- Runs on the underside of a steel railway axle and holds a hand-pushed scanner to it.
- Axis and mid-length are the datum. The arm's plates stand at ±37.8 mm.
- A fixed axle, 10 mm thick in the middle, carries two 688 bearings (8 x 16 x 5 mm) from 30.5 to 35.5 mm on either side. Their inner rings are 10.6 mm across; the outer rings begin at 11 mm.
- The running diameter is 36 mm, as the arm's geometry is laid out for it.
- Force on the shaft: up to 150 N, while the surface passes at 20 to 50 mm/s.
- It mustn't mark the axle.
- Water, dust, -10 to 40 degrees C.
- Quantity: 50 a year.

Acetal won't score a steel axle, takes up little water and turns well. Each roller is turned from rod, with a bearing seat in either end.

The length of 73 mm leaves 1.3 mm to each arm plate and spreads 150 N to about 2 N per millimetre. A wide roller also steadies the scanner along the shaft. The rims have a 2 mm radius, so no sharp edge meets the shaft.

The seats are 15.94 mm, a light press on the 16 mm rings. Between them runs a 13 mm bore, which clears the axle by 1.5 mm and leaves a shoulder that can touch only the outer rings.

Acetal grows more than the metal axle: 61 mm x 0.00011 x 20 K, from a workshop's 20 degrees to 40, is 0.13 mm. At -10 degrees the roller shrinks by 61 mm x 0.00011 x 30 K = 0.20 mm, grips the outer rings harder and draws them inward. If the axle's shoulders held both inner rings, the balls would take that load. Deeper seats wouldn't help, as both outer rings are pressed in and move with the acetal, so each seat is just as deep as its bearing and the ring is pressed home. Both seats keep their press, as the load travels round the outer rings and would make a loose one creep and wear the acetal. One inner ring slides on the fixed axle instead. This is asked of the designer of the axle and its spacers, and the roller isn't to be used without it: at one end the axle's 8 mm seat is turned to between 7.97 and 7.985 mm, its shoulder lies 1 mm farther in, and the spacer between that ring and the arm is 0.5 mm shorter. The ring then has 1 mm inward for the 0.20 mm, and 0.5 mm outward for the 0.13 mm; the rest takes up errors in length. The other end stays as it is and holds the roller in place. A 27 mm dish, 1 mm deep, sets the bearings in from the ends.

The model, in CadQuery:

```python
"""Roller."""

import cadquery as cq

TIGHT = 0.03  # a pressed ring is this much larger than its seat, on the radius
LEAD_IN = 0.3
ROLLER_D, ROLLER_L, ROLLER_EDGE = 36, 73, 2
ROLLER_DISH_D, ROLLER_DISH = 27, 1
ROLLER_BORE = 13
BEARING = {688: (8, 10.6, 11, 16, 5), 686: (6, 8.2, 8.6, 13, 5)}  # ISO 15: bore, inner ring, outer ring's bore, outside, width
ROLLER_SEAT_D = BEARING[688][3] - 2 * TIGHT  # both outer rings move with the acetal; one inner ring slides on the axle


def seat(plane, d, depth):
    """A fitting hole with its lead-in."""
    return plane.cskHole(d, d + 2 * LEAD_IN, 90, depth)


roller = (
    cq.Workplane("XY")
    .circle(ROLLER_D / 2)
    .extrude(ROLLER_L / 2, both=True)
    .edges("%CIRCLE")
    .fillet(ROLLER_EDGE)
    .faces(">Z")
    .workplane()
    .hole(ROLLER_BORE)
)
for end in (">Z", "<Z"):
    roller = roller.faces(end).workplane().hole(ROLLER_DISH_D, ROLLER_DISH)
    roller = seat(roller.faces(end).workplane(offset=-ROLLER_DISH), ROLLER_SEAT_D, BEARING[688][4])

result = roller
```
